- Carries a robot's head on its nodding drive. The head weighs about 1.3 kg with its wig and nods ±25°.
- Origin on the nod axis, which runs along y. z up.
- Drive: a round case, 34 mm across. Its output faces -y at y = -15, with four M3 threads on a 22 mm circle and a 10 mm centring spigot 1.5 mm high.
- Other end: a stub shaft in line with the output carries a flanged ball bearing, 8 × 16 × 5. The inner side of its 18 mm flange belongs at y = 25.5, and it is fitted from outside.
- Above: the head's flat base plate sits at z = 25. It takes M3 screws at x = ±8, y = 12 and -7, with no room for nuts below.
- Peak drive torque 4.5 N m.
- 30 wanted a year.

Output and bearing face each other across the drive, so the part is a U over it: one strip of 3 mm aluminium, laser-cut, with two bends. A milled block would do the same with far more cutting.

One leg lies on the output. Its 10 mm hole fits the spigot and centres the head, and four 3.4 mm holes take the screws. At peak torque each screw carries 4.5 / (4 × 0.011) = 102 N, which friction under the heads can hold.

The other leg has a reamed 15.99 mm seat with a small lead-in. The bearing is pressed in from outside until its flange meets the sheet. With support on both sides, the drive's own bearing doesn't carry the head's tilt alone.

The strip is 32 mm wide and the legs end in half-rounds about the axis. Its base passes 5 mm above the case. The four upper holes are tapped M3 in the 3 mm sheet, which gives six turns.

The model, in build123d:

```python
"""Head yoke."""

import math
from typing import NamedTuple
from build123d import *

X, Y, Z = Vector(1, 0, 0), Vector(0, 1, 0), Vector(0, 0, 1)
CUT = Mode.SUBTRACT
FAR = 1500
ALL = (-FAR, FAR)
CLEARANCE = {2: 2.4, 2.5: 2.9, 3: 3.4, 4: 4.5, 5: 5.5, 6: 6.6, 8: 9}  # ISO 273 medium


def polar(radius, angle, centre=(0, 0)):
    return centre[0] + radius * math.cos(math.radians(angle)), centre[1] + radius * math.sin(math.radians(angle))


def bolt_circle(diameter, count):
    return [polar(diameter / 2, (k + 0.5) * 360 / count) for k in range(count)]


def both(size):
    return -size, size


def oblong(x, y, radius=0):
    return [(x[0], y[0], radius), (x[1], y[0], radius), (x[1], y[1], radius), (x[0], y[1], radius)]


def facing(origin, normal, along=None):
    """A place whose z points along the normal."""
    return Plane(origin, x_dir=along or (Z if abs(Vector(normal).X) > 0.9 else X), z_dir=normal).location


BEND_RADIUS = 1.25  # inside, in thicknesses


class Actuator(NamedTuple):
    """A round geared servo: the output's face is z = 0 and the case hangs below it. Both ends have the same tapped holes."""
    diameter: float
    length: float
    output: float
    circle: float
    count: int
    thread: float
    pilot: float
    recess: float = 0  # the seat of an idler in its back
    brake: tuple = ()  # diameter and height of a brake that stands out of its back

    @property
    def holes(self):
        return [(y, x) for x, y in bolt_circle(self.circle, self.count)]


SMALL_SERVO = Actuator(34, 30, 6, 22, 4, 3, 10, recess=3)
PRESS = 0.02
LEAD_IN = 0.3
BEARINGS = {"F688": (8, 16, 5), "6002": (15, 32, 9)}
IDLER_SEAT = BEARINGS["F688"][1] - PRESS / 2
IDLER_REACH = 13.5
NECK_SHEET = 3
HEAD_YOKE = 25
KEEL_SCREWS = [(x, 12) for x in both(8)]
DECK_FIXINGS = [(x, -7) for x in both(8)]


def outline(corners):
    """A flat face through corners (x, y, z) or (x, y, z, radius)."""
    spots, runs = [Vector(c[:3]) for c in corners], []
    for k, corner in enumerate(corners):
        here, radius = spots[k], corner[3] if len(corner) > 3 else 0
        back, on = (spots[k - 1] - here).normalized(), (spots[(k + 1) % len(spots)] - here).normalized()
        if radius:
            half = math.radians(back.get_angle(on)) / 2
            leg = radius / math.tan(half)
            runs.append([here + back * leg, here + (back + on).normalized() * (radius / math.sin(half) - radius), here + on * leg])
        else:
            runs.append([here])
    edges = []
    for run, following in zip(runs, runs[1:] + runs[:1]):
        if len(run) == 3:
            edges.append(Edge.make_three_point_arc(*run))
        if (following[0] - run[-1]).length > 1e-6:
            edges.append(Edge.make_line(run[-1], following[0]))
    return Face(Wire(edges))


def cylinders(diameter, axis, span, centres=((0, 0),)):
    k, (low, high) = "xyz".index(axis), sorted(span)
    return [Solid.make_cylinder(diameter / 2, high - low, Plane((*c[:k], low, *c[k:]), z_dir=(X, Y, Z)[k])) for c in centres]


def holes(diameter, axis, span, centres=((0, 0),)):
    add(cylinders(diameter, axis, span, centres), mode=CUT)


def spun(profile):
    """A profile of (r, z) or (r, z, radius) revolved about z."""
    return Solid.revolve(outline([(c[0], 0, *c[1:]) for c in profile]), 360, Axis.Z)


def folded(thickness, side, base, *flanges):
    """Bent sheet. base: the corners of one face, with the metal toward side. A flange is (number of the panel
    that it hangs on, its corners); its first two corners lie on the fold."""
    radius = thickness * BEND_RADIUS
    faces = [outline(base)]
    normals = [faces[0].normal_at() * math.copysign(1, faces[0].normal_at().dot(side))]
    bends = []
    for parent, corners in flanges:
        face, up, a, b = outline(corners), normals[parent], Vector(corners[0][:3]), Vector(corners[1][:3])
        along = (b - a).normalized()
        out = along.cross(up) * math.copysign(1, along.cross(up).dot(a - faces[parent].center()))
        leg = (face.center() - a - along * (face.center() - a).dot(along)).normalized()
        angle, hinge = out.get_angle(leg), out.cross(leg).normalized()
        reach = radius + thickness if leg.dot(up) > 0 else -radius
        setback = abs(reach) * math.tan(math.radians(angle) / 2)

        def strip(way, over):
            return outline([tuple(p) for p in (a - along * over - way, b + along * over - way, b + along * over + way * setback,
                    a - along * over + way * setback)])

        face = face.cut(strip(leg, FAR)).face()
        faces[parent] = faces[parent].cut(strip(-out, 1.5 * thickness)).face()
        ends = sorted((Vector(v) - a).dot(along) for v in face.vertices() if abs((Vector(v) - a).dot(leg) - setback) < 1e-4)
        p, q = (a - out * setback + along * s for s in (ends[0], ends[-1]))
        section = outline([tuple(v) for v in (p, q, q + up * thickness, p + up * thickness)])
        bends.append(Solid.revolve(section, angle, Axis(p + up * reach, hinge)))
        faces.append(face)
        normals.append(up.rotate(Axis((0, 0, 0), hinge), angle))
    add([Solid.extrude(face, normal * thickness) for face, normal in zip(faces, normals)] + bends)


def reamed(diameter, mouth, depth):
    """A reamed hole with a lead-in; the mouth's z points out of the metal."""
    radius = diameter / 2
    add(mouth * spun([(0, 0), (radius + LEAD_IN, 0), (radius, -LEAD_IN), (radius, -depth), (0, -depth)]), mode=CUT)


def fork(sheet, servo, half, reach):
    """A U about y: one leg on the servo's output, the other on the idler bearing; the base's outside is at z = reach."""
    near, far, way = -servo.length / 2 - sheet, servo.length / 2 - servo.recess + IDLER_REACH, math.copysign(1, reach)
    folded(sheet, Z * -way, [(x, y, reach) for x, y, _ in oblong(both(half), (near, far))],
           *((0, [(-half, y, reach), (half, y, reach), (half, y, -way * half, half), (-half, y, -way * half, half)]) for y in (near, far)))
    holes(CLEARANCE[servo.thread], "y", (near, 0), servo.holes)
    holes(servo.pilot, "y", (near, 0))
    reamed(IDLER_SEAT, facing((0, far, 0), Y), sheet)


with BuildPart() as yoke:
    fork(NECK_SHEET, SMALL_SERVO, 16, HEAD_YOKE)
    holes(3, "z", ALL, KEEL_SCREWS + DECK_FIXINGS)

result = yoke.part
```
